- Moving table of a slide, 500 kg payload; 150 a year. Datum: centre of the block tops; y toward the drive.
- Six guide blocks at x = ±74, y = 0 and ±225, inner faces x = ±44, four M8 each on 40 × 40, 10 deep. Nipples reach y = ±286.
- Drive plate 140 long (y), centred at (−18, 125), slides 2 mm to +x, 6.5 to −x; four M10 on 152 × 96. Its 70 mm pinion hangs below. Peak 5.7 kN along y.
- Rack greaser: M10 axle from below, nipple above, at (−11.6, 245).
- Rack top at z = −8.
- Cover screws M5 at x = ±110, y = 0 and ±273.
- Left edge: M5 pairs, 20 apart, at y = 100 and 150, z = 6.5; M6 pair at y = 215 and 245.
- Fixture ahead of the drive, bolted and dowelled.
- At most 700 × 280 mm.

I mill it from S235, 600 × 240 mm, so that it covers the blocks and their nipples. All six block seats are cut in one set-up.

Below, a 3 mm rib locates the plate against the blocks at x = 44 only. It stands 1 mm clear of the other row, so the two don't fight, and 5 mm above the rack. On top, a groove 3 mm deep and 140.2 mm wide guides the drive plate. With 0.2 mm of play it takes thrust only if the plate slips; the four M10 screws hold the 5.7 kN by friction: 4 × 25 kN × 0.12 = 12 kN. The 98 mm opening passes the pinion even when slid back 6.5 mm.

At 16 mm thick, M8 heads sink flush and keep 7.5 mm of steel beneath. Four M10 threads for the fixture stand at x = ±78, almost over the rails, so the load bends the plate little. Their 14.5 mm holes stop 1.5 mm short of the underside: no long screw can damage a block. Four 8 mm dowel holes locate the fixture.

CAD program (build123d, mm):

```python
"""Carriage plate. The block seats lie on z = 0."""

import math
from build123d import *

PITCH = {3: 0.5, 5: 0.8, 6: 1, 8: 1.25, 10: 1.5, 12: 1.75}
CLEAR = {3: 3.4, 5: 5.5, 6: 6.6, 8: 9, 10: 11, 12: 13.5}
CBORE = {5: (10, 5.5), 6: (11, 6.5), 8: (14, 8.5)}
BREAK = 0.5  # edge break and lead-in
RAIL_X = 74
BLOCK_W = 60
BLOCK_HOLES = 40
BLOCK_PITCH = 225
TOOTH_PITCH = 10
PINION_TEETH = 20
PINION_R = PINION_TEETH * TOOTH_PITCH / (2 * math.pi)
FELT_TEETH = 16
FELT_Y = 245
CAR_L = 600
CAR_W = 240
CAR_T = 16
RIB_H, RIB_RELIEF = 3, 1  # the master rail's blocks bear against this rib; the others stand clear of it
RIB_X = RAIL_X - BLOCK_W / 2
ROW_Y, LOAD_BACK_Y, LOAD_X, LOAD_DOWEL_X, LOAD_DOWEL_D = 273, 20, 78, 35, 8
LOAD_DEPTH, LOAD_DRILL = 12, 14.5  # blind threads and stepped dowel holes: nothing reaches a block or the rack
CHAIN_Y, CHAIN_PITCH, CHAIN_TAP, CHAIN_DRILL = 230, 30, 10, 13  # two M6 for the user's cable chain bracket
DRIVE_X, DRIVE_Y = -18, 125
GROOVE_H, GROOVE_PLAY = 3, 0.2
OPENING_D = 98
SKIRT_SCREW_X = 110
ADJ_L = 140
ADJ_SCREWS = (152, 96)
PUSH_APART = 50
PUSH_HOLES = 20
PUSH_LOW = 6.5
PUSH_TAP = 14
PUSH_DRILL = 17
PITCH_X = DRIVE_X + PINION_R  # the rack's pitch line
FELT_X = PITCH_X - FELT_TEETH * TOOTH_PITCH / (2 * math.pi)
SIDES = (-1, 1)


def row(pitch, count):
    """Evenly spaced places about zero."""
    return [(k - (count - 1) / 2) * pitch for k in range(count)]


BLOCKS = [(side * RAIL_X, y) for side in SIDES for y in row(BLOCK_PITCH, 3)]
BLOCK_TAPS = [(x, y) for x in row(BLOCK_HOLES, 2) for y in row(BLOCK_HOLES, 2)]
BLOCK_SCREWS = [(x + dx, y + dy) for x, y in BLOCKS for dx, dy in BLOCK_TAPS]
SKIRT_SCREWS = [(side * SKIRT_SCREW_X, y) for side in SIDES for y in row(ROW_Y, 3)]
LOAD_TAPS = [(side * LOAD_X, y) for side in SIDES for y in (-ROW_Y, LOAD_BACK_Y)]
LOAD_DOWELS = [(side * LOAD_DOWEL_X, y) for side in SIDES for y in (-ROW_Y, LOAD_BACK_Y)]
CHAIN_YS = [CHAIN_Y + y for y in row(CHAIN_PITCH, 2)]
ADJ_SLOTS = [(x, y) for x in row(ADJ_SCREWS[0], 2) for y in row(ADJ_SCREWS[1], 2)]
ADJ_TAPS = [(DRIVE_X + x, DRIVE_Y + y) for x, y in ADJ_SLOTS]
PUSH_YS = [DRIVE_Y + y for y in row(PUSH_APART, 2)]
PUSH_TAP_YS = [y + dy for y in PUSH_YS for dy in row(PUSH_HOLES, 2)]
UP = (Align.CENTER, Align.CENTER, Align.MIN)
DOWN = (Align.CENTER, Align.CENTER, Align.MAX)


def at(z, places):
    return [(x, y, z) for x, y in places]


with BuildPart() as plate:
    Box(CAR_W, CAR_L, CAR_T, align=UP)
    chamfer(plate.edges().group_by(Axis.Z)[-1], BREAK)
    with Locations((RIB_RELIEF / 2, 0)):
        Box(2 * RIB_X - RIB_RELIEF, CAR_L, RIB_H, align=DOWN)
    with Locations((0, DRIVE_Y, CAR_T)):
        Box(CAR_W, ADJ_L + GROOVE_PLAY, GROOVE_H, align=DOWN, mode=Mode.SUBTRACT)
    chamfer(plate.edges().group_by(Axis.Z)[-1].filter_by(Axis.X).filter_by_position(Axis.Y, DRIVE_Y - ADJ_L, DRIVE_Y + ADJ_L), BREAK)
    with Locations((DRIVE_X, DRIVE_Y)):
        Hole(OPENING_D / 2)
    with Locations(*at(CAR_T, BLOCK_SCREWS)):
        CounterBoreHole(CLEAR[8] / 2, CBORE[8][0] / 2, CBORE[8][1])
    with Locations(*at(CAR_T, SKIRT_SCREWS)):
        CounterBoreHole(CLEAR[5] / 2, CBORE[5][0] / 2, CBORE[5][1])
    with Locations(*ADJ_TAPS, (FELT_X, FELT_Y)):
        Hole(10 / 2)
    # The load face: four M10 and four dowel holes H7 round the free deck
    with Locations(*at(CAR_T, LOAD_TAPS)):
        CounterBoreHole((10 - PITCH[10]) / 2, 10 / 2, LOAD_DEPTH, LOAD_DRILL)
    with Locations(*at(CAR_T - LOAD_DRILL, LOAD_DOWELS)):
        CounterSinkHole(CLEAR[5] / 2, LOAD_DOWEL_D / 2, counter_sink_angle=118)
    with Locations(*[Location((-CAR_W / 2, y, CAR_T / 2), (0, -90, 0)) for y in CHAIN_YS]):
        Hole(6 / 2, CHAIN_TAP)
        Hole((6 - PITCH[6]) / 2, CHAIN_DRILL)
    with Locations(*[Location((-CAR_W / 2, y, PUSH_LOW), (0, -90, 0)) for y in PUSH_TAP_YS]):
        Hole(5 / 2, PUSH_TAP)
        Hole((5 - PITCH[5]) / 2, PUSH_DRILL)

result = plate.part
```
